In an etching machine's tank, a dry corner houses the heater connections. This part is the corner's side wall, with the bath on its other face.

Measured from the machine's front wall, inner face (y), and from the top of the base (z):

- It closes the space from y 0 to the corner's back wall at y 95, and from z 0 to the corner's roof at z 280. All are PVC.
- On the wet side, the tank floor meets it with its underside at z 67 and its top at z 77. Liquid stands up to z 260, at 1.38 kg/L and 50 °C at most.
- Below the tank floor is a dry void. From the corner, a person must be able to look along the floor's front seam there, and a leak must run through.
- No leak at the joints under lasting load.

Quantity: 30 yearly.

Above the tank floor this is a bath wall; below it, only a leg. That lets me open the lower part freely.

The liquid is 183 mm deep here and presses with 2.5 kPa. Across the 95 mm between front and back wall, a simply held strip of 10 mm sheet sees 0.75 x 0.0025 x 95² / 10² = 0.17 MPa. That is far below the 1.6 MPa I allow on PVC welds at 50 °C, so 10 mm is ample and gives the welder a good edge. PVC resists the etchant and welds to its neighbours.

The routed sheet is 95 x 280 mm. A notch 65 mm wide, open at the foot, rises to z 50. It gives the view along the seam and lets a leak pass at base level. Its top stays 17 mm below the tank floor's underside, so the wet joint is untouched, and its upper corners have a 10 mm radius.

CAD program (CadQuery, mm):

```python
"""Recess side, drawn flat: x is 15 at the front wall's inner face, y is 120 at the top of the base."""

import cadquery as cq

T = 10
OPENING_R = 10
PLINTH_H = 120
LEDGE = 5
FRONT = LEDGE
IN_FRONT = FRONT + T
RECESS_Y = 120
RECESS_Z = 400
SEAM_WINDOW = (IN_FRONT + T, RECESS_Y - 3 * T, 0, 170)  # the notch: through it one looks along the underside of the tank's front seam


def rect(u0, u1, v0, v1):
    return cq.Workplane("XY", origin=(u0, v0, 0)).box(u1 - u0, v1 - v0, T, centered=False)


window = rect(*SEAM_WINDOW).edges("|Z").fillet(OPENING_R)

result = rect(IN_FRONT, RECESS_Y - T, PLINTH_H, RECESS_Z).cut(window)
```
